When a robot's control fails, its arm runs into an end stop at full speed, and this part has to swallow the blow so that castings and gears survive. It sits on a flat steel face, and a flat face of steel or aluminium meets it squarely 26 mm above that; there is room for 28 mm across. The drive can lean on it with 30 kN, and that must leave no mark. A crash brings up to 470 J, with the drive already off, and the parts behind it should see no more than about 39 kN. Afterwards a dealer changes it with a hand tool. Four in each robot make 1,200 a year.

The part must be stiff up to one force and then give way at nearly the same force. A short metal tube that folds does this; rubber or a spring would yield under the drive.

In 6063-T6, which yields near 200 MPa and folds without shattering, 30 kN needs at least 150 mm² of wall. A cup 25 mm across with a 2.25 mm wall has π × 22.75 × 2.25 = 161 mm², so it stands to about 32 kN. It should then fold at about 35 kN, which takes 470 J in 13.4 mm. That force is an estimate, to be tested on the bar in use.

The 4 mm floor has a hole for one M5 screw. Its head stands 5 mm high inside, which leaves 17 mm to fold. Every surface is round, so the cup is turned complete from bar.

CAD program (OpenSCAD, mm):

```openscad
// Crush cup.
// A hard stop of 6063-T6, screwed down through its floor. It stands rigid against
// the drive's peak torque; in a crash its wall folds, and it is changed.

$fn = 96;

// swivel and shoulder: rigid to 32 kN, then 35 kN over 15 mm, 525 J
d = 25;
height = 26;
wall = 2.25;
floor = 4;
clear = 5.5;  // ISO 273 clearance hole, M5

module cup_profile() {
    R = d / 2;
    r = d / 2 - wall;
    hole = clear / 2;
    polygon([
        [R, 0], [R, height],
        [r, height], [r, floor], [hole, floor], [hole, 0]
    ]);
}

rotate_extrude() cup_profile();
```
